- Closes the free end of a pressure gauge's curved tube and passes its movement on to a link.
- Datum: the tube's middle plane; distances count toward the dial.
- Tube: flat phosphor bronze, 5.6 × 1.5 mm, its long side along this part's axis. It arrives from above, ends 0.5 mm below the axis, and must be held airtight.
- Link pin: a 2.03 mm stem, 1.3 mm long, pressed in from the front. Its shoulder must seat at 7.3 mm.
- Case: back wall at -3.9 mm; side wall 3.5 mm from this part's axis at rest. The part moves up to 1 mm toward that side wall.
- Load: 10.5 bar on the tube's 6 mm² bore, about 6.4 N.
- Oily air inside, 0 to 50 °C.
- Needed: 50,000 a year.

What matters is an airtight end and a pin seat at the right height, in little room. A 4 mm round pin does both. With 1 mm of travel toward it, the pin still clears the case's side wall by 0.5 mm.

It is turned from C360 brass, which cuts cleanly and takes soft solder, and then slotted. The slot is 5.7 × 1.6 mm, 0.05 mm larger than the tube on each side, a gap that solder fills. It is 2.5 mm deep and closed at the bottom and both ends, so the brass itself shuts the tube. The joint covers about 12.9 × 2.5 = 32 mm², and 6.4 N loads it with only 0.2 MPa.

The pin runs from -3.5 to 7.3 mm, which leaves 0.4 mm to the back wall and puts the front face at the link pin's shoulder. A 2 mm hole there holds the stem by 0.03 mm of press. The hole is 2.3 mm deep, so the stem can't bottom before its shoulder seats.

The model, in CadQuery:

```python
"""Tube tip."""

import cadquery as cq

TUBE_W = 1.5
TUBE_H = 5.6
TUBE_Z = 51.4
TUBE_TAIL = 3
TIP_D = 4
SECTOR_T = 1.2
ARBOR_D = 2
SECTOR_Z = 57.5


def drilled(d, top, depth, way=-1):
    """A hole that ends in the drill's point."""
    return (
        cq.Workplane("XZ")
        .polyline([(0, top), (d / 2, top), (d / 2, top + way * depth), (0, top + way * (depth + 0.3 * d))])
        .close()
        .revolve(360, (0, 0), (0, 1))
    )


TIP_Y = -TUBE_TAIL + 0.5
LINK_Z = SECTOR_Z + SECTOR_T

TIP_LOW, TIP_HIGH, PIN_TAIL = -TUBE_H / 2 - 0.7, LINK_Z - TUBE_Z, 1.3

tube_slot = (
    cq.Workplane("XZ", origin=(0, -TUBE_TAIL - TIP_Y, 0))
    .slot2D(TUBE_H + 0.1, TUBE_W + 0.1, 90)
    .extrude(-TIP_D)
)

# Shuts the tube and carries the link's pin
tip = (
    cq.Workplane("XY", origin=(0, 0, TIP_LOW))
    .circle(TIP_D / 2)
    .extrude(TIP_HIGH - TIP_LOW)
    .cut(tube_slot)
    .cut(drilled(ARBOR_D, TIP_HIGH, PIN_TAIL + 1))
)

result = tip
```
